Please house the middle of a robot-borne 3D scanner. Everything stands on a flat steel plate. Datum: its top face, x forward, y = 0 in the middle.

Inside are a projector (x 70 to 160, 62 wide, 48 high), its heat sink (x 36 to 70; also 48 high; 42 wide, but 60 from x = 65 on) and a 40 mm fan (x 26 to 36), centred 26 mm up. The fan should breathe only outside air, from behind. The projector shines through a glass 38 mm across and 1.5 mm thick, at x = 212, 26 mm up. A board ends 56 mm up. A network switch, 42 × 44 × 12 mm, needs a place above the fan, with screws at (25, ±27).

A camera pod, 52 mm wide, 46 high and 142 long, stands on each side, the middle of its front at (151, ±89), toed in by 15°; its cables must be covered on their way. The plate has screw holes at (4, ±48) and (196, ±41). A hollow lid, with 9.5 mm of room inside and screws at (54, ±47.5) and (158, ±44), closes the top.

150 a year, no tool above 8,000 euros, room at 40 °C.

Ducts, bosses and grilles in one thin box would need a mould with slides, far above the tool limit. Sintered PA12 makes them in one piece with no tool, and matt paint finishes it.

The shell is 61 mm high, 5 mm above the board, with a 2.5 mm skin. It is 112 mm wide at the rear and narrows to 74 mm at the front.

An inner duct, 43.2 mm wide and 48.6 mm high, runs from the rear wall over the fan to x = 42 and encloses the start of the heat sink. Alone, it would still let the fan draw warm air from inside: the gap round the heat sink (105 mm²) and the notch for the fan's leads (60 mm²) make up about a seventh of the whole inlet area. So a soft foam strip, 10 mm wide, is stuck round the fan's frame before the shell goes over it. The frame stands 1.6 mm from the duct at the sides, 2.6 mm on top and 6 mm above the plate; the foam is 3, 4 and 8 mm thick there. That leaves at least 1.4 mm of squeeze for sintering's ±0.3 mm and the play of the screws. The lower piece fills the duct's whole width, and the strip covers the 5 mm wide notch, with a slit for the leads. Both ways are thus closed, and the fan draws only outside air. Nine upright slots of 3 × 38 mm give 1,026 mm², more than the fan's own open ring. The duct's roof carries the network switch.

Two side ducts, 44 mm wide and 34 mm high, cover the camera cables. The window sits in a 1.5 mm recess with a 33 mm hole behind it. Sintering holds only about ±0.3 mm, so a recess of 38.2 mm could come out at 37.9 mm, too small for the 38 mm glass. The recess is therefore 38.6 mm across, and at least 38.3 mm once sintered. Bosses with 2.3 mm pilot holes take thread-forming screws from plate, lid and switch.

The model, in build123d:

```python
"""Scanner shell."""

import math
from collections import namedtuple
from functools import cache
from build123d import *

PITCH = {3: 0.5, 4: 0.7, 5: 0.8, 6: 1, 8: 1.25, 10: 1.5, 12: 1.75, 16: 1.5, 18: 1.5, 25.4: 25.4 / 32, 30.5: 0.5}
DRILL_POINT = 0.3  # in diameters
SHELL_H = 61
SKIN = 2.5
SHELL_PLAN = [(-6, 56), (200, 49), (212, 37)]
LID_SCREWS = [(x, s * y) for x, y in ((54, 47.5), (158, 44)) for s in (1, -1)]
SHELL_SCREWS = [(x, s * y) for x, y in ((4, 48), (196, 41)) for s in (1, -1)]
SIDE_RECESS, VENT_PANEL, DUCT = (60, 184, 5, 50, 5), (12, 50, 22, 54, 1), (62, 106, 34)  # x, x, z, z, depth; x, x, height
POD_AT = (151, 89)
POD_TOE = 15
POD_L = 142
POD_HALF = 26
POD_H = 46
OPTIC_Z = 23
PROJECTOR_Z = 26
SINK_X = (36, 70)
FAN_T = 10
INLET_END, INLET_HALF, INLET_H = 42, 21.6, 48.6  # the duct from the rear grille round fan and heat sink
SWITCH_SCREWS = [(25, -27), (25, 27)]
WINDOW_D = 38
WINDOW_T = 1.5
WINDOW_PLAY = 0.6  # of the glass in its recess, since sintering holds only about 0.3 either way
TAPPING_PILOT = 2.3
UP, DOWN = (Align.CENTER, Align.CENTER, Align.MIN), (Align.CENTER, Align.CENTER, Align.MAX)
CUT = Mode.SUBTRACT
X, Y, Z = Vector(1, 0, 0), Vector(0, 1, 0), Vector(0, 0, 1)


def facing(normal, x=0.0, y=0.0, z=0.0):
    """A plane through x, y, z that looks along a main axis. Its own x is the piece's x, or its y on a plane across x."""
    return Plane(origin=(x, y, z), x_dir=Y if abs(normal.X) else X, z_dir=normal)


Holes = namedtuple("Holes", "face points d depth thread pointed", defaults=[0, False])


def rod(face, d, start, end, mode=Mode.ADD):
    """A cylinder on the face's axis."""
    with Locations(face.offset(min(start, end))):
        Cylinder(d / 2, abs(end - start), align=UP, mode=mode)


def drill(*groups):
    for holes in groups:
        drilled = holes.d - (PITCH[holes.d] if holes.thread else 0)
        with Locations(holes.face.offset(1)), Locations(*holes.points):
            Cylinder(holes.d / 2, (holes.thread or holes.depth) + 1, align=DOWN, mode=CUT)
            if 0 < holes.thread < holes.depth:
                Cylinder(drilled / 2, holes.depth + 1, align=DOWN, mode=CUT)
            if holes.pointed:
                with Locations((0, 0, -holes.depth - 1)):
                    Cone(0, drilled / 2, DRILL_POINT * drilled, align=DOWN, mode=CUT)


def outline(points, radius=0.0, plane=Plane.XY):
    """A closed polygon as a face; radius rounds every corner, or each by the third number of its point."""
    anticlockwise = sum(a[0] * b[1] - a[1] * b[0] for a, b in zip(points, [*points[1:], points[0]])) > 0
    face = Face(Wire.make_polygon([(p[0], p[1], 0) for p in (points if anticlockwise else points[::-1])]))
    for p in points:
        if r := p[2] if len(p) > 2 else radius:
            face = face.fillet_2d(r, [face.vertices().sort_by_distance((p[0], p[1], 0))[0]])
    return plane * (face if face.normal_at().Z > 0 else -face)


def mirrored(half):
    """The whole of an outline that is symmetric about its x axis."""
    return [*half, *[(p[0], -p[1], *p[2:]) for p in half[::-1] if p[1]]]


def pod_place(side):
    """side: 1 on +y, -1 on -y."""
    return Pos(POD_AT[0], side * POD_AT[1]) * Rot(0, 0, -side * POD_TOE)


def shell_half(x):
    """Half the width of the centre shell at x."""
    (x0, y0), (x1, y1) = SHELL_PLAN[:2]
    return y0 + (y1 - y0) * (x - x0) / (x1 - x0)


def shell_plan(inset):
    (x0, y0), (x1, y1), (x2, y2) = SHELL_PLAN
    return mirrored([(x0 + inset, y0 - inset), (x1 - 0.4 * inset, y1 - inset), (x2 - inset, y2 - 0.4 * inset)])


def side_recess(x0, x1, z0, z1, depth, mode=CUT):
    for s in (1, -1):
        plan = [(x0, s * (shell_half(x0) - depth)), (x1, s * (shell_half(x1) - depth)), (x1, s * 60), (x0, s * 60)]
        extrude(outline(plan, plane=Plane.XY.offset(z0)), z1 - z0, mode=mode)


def pilot_holes(face, points, depth):
    drill(Holes(face, points, TAPPING_PILOT, depth))


INLET_ROOF, FAN_X = facing(Z, z=INLET_H + SKIN), SINK_X[0] - FAN_T / 2


@cache
def make_scanner_shell():
    x0, x1, _, z1, depth = SIDE_RECESS
    duct_x, duct_l, front = (DUCT[0] + DUCT[1]) / 2, DUCT[1] - DUCT[0], facing(X, SHELL_PLAN[-1][0], z=PROJECTOR_Z)
    with BuildPart() as room:
        extrude(outline(shell_plan(SKIN)), SHELL_H)
        side_recess(x0 - SKIN, x1 + SKIN, 0, z1 + SKIN, depth + SKIN)
        for points, low, high in ((LID_SCREWS, z1, SHELL_H), (SHELL_SCREWS, 0, 14)):
            with BuildSketch(Plane.XY.offset(low)):
                for x, y in points:
                    with Locations((x, y + math.copysign(4, y))):
                        SlotCenterToCenter(8, 8, rotation=90)
            extrude(amount=high - low, mode=CUT)
        with Locations((INLET_END, 0)):  # the inlet duct; with foam round its frame, the fan draws outside air alone
            Box(2 * INLET_END, 2 * (INLET_HALF + SKIN), INLET_H + SKIN, align=(Align.MAX, Align.CENTER, Align.MIN), mode=CUT)
            Box(INLET_END - SHELL_PLAN[0][0] - SKIN, 2 * INLET_HALF, INLET_H, align=(Align.MAX, Align.CENTER, Align.MIN))
        with Locations((FAN_X, -INLET_HALF)):  # notch for the fan's leads
            Box(5, 4 * SKIN, 12, align=UP)
        with Locations(INLET_ROOF), Locations(*SWITCH_SCREWS):
            Box(8, 8, 12, align=DOWN, mode=CUT)
    with BuildPart() as shell:
        extrude(outline(shell_plan(0)), SHELL_H)
        side_recess(*SIDE_RECESS)
        side_recess(*VENT_PANEL)
        with Locations((duct_x, 0)):  # the ribbed ducts to the pods
            Box(duct_l, 2 * POD_AT[1], DUCT[2], align=UP)
            Box(duct_l - 2 * SKIN, 2 * POD_AT[1], DUCT[2] - 4, align=UP, mode=CUT)
            with Locations((0, 0, DUCT[2]), ), Locations((0, 72), (0, -72)), GridLocations(5, 1, 8, 1):
                Box(2, 44, 1.5, align=DOWN, mode=CUT)
        for side in (1, -1):
            with Locations(pod_place(side)):
                Box(2 * POD_L, 2 * POD_HALF + 0.6, POD_H, align=UP, mode=CUT)
            with Locations((33, side * 54, 38)), GridLocations(4, 1, 7, 1):
                Box(1.8, 10, 22, mode=CUT)
        add(room.part, mode=CUT)
        with Locations(facing(-X, SHELL_PLAN[0][0], z=OPTIC_Z + 4)), GridLocations(5, 1, 9, 1):  # the fan's inlet
            Box(3, 38, 2 * SKIN + 0.2, mode=CUT)
        rod(front, WINDOW_D + WINDOW_PLAY, -WINDOW_T, 0, CUT)
        rod(front, WINDOW_D - 5, -6, 0, CUT)
        pilot_holes(facing(Z, z=SHELL_H), LID_SCREWS, 8.5)
        pilot_holes(facing(-Z), SHELL_SCREWS, 11)
        pilot_holes(INLET_ROOF, SWITCH_SCREWS, 9)
    return shell.part


result = make_scanner_shell()
```
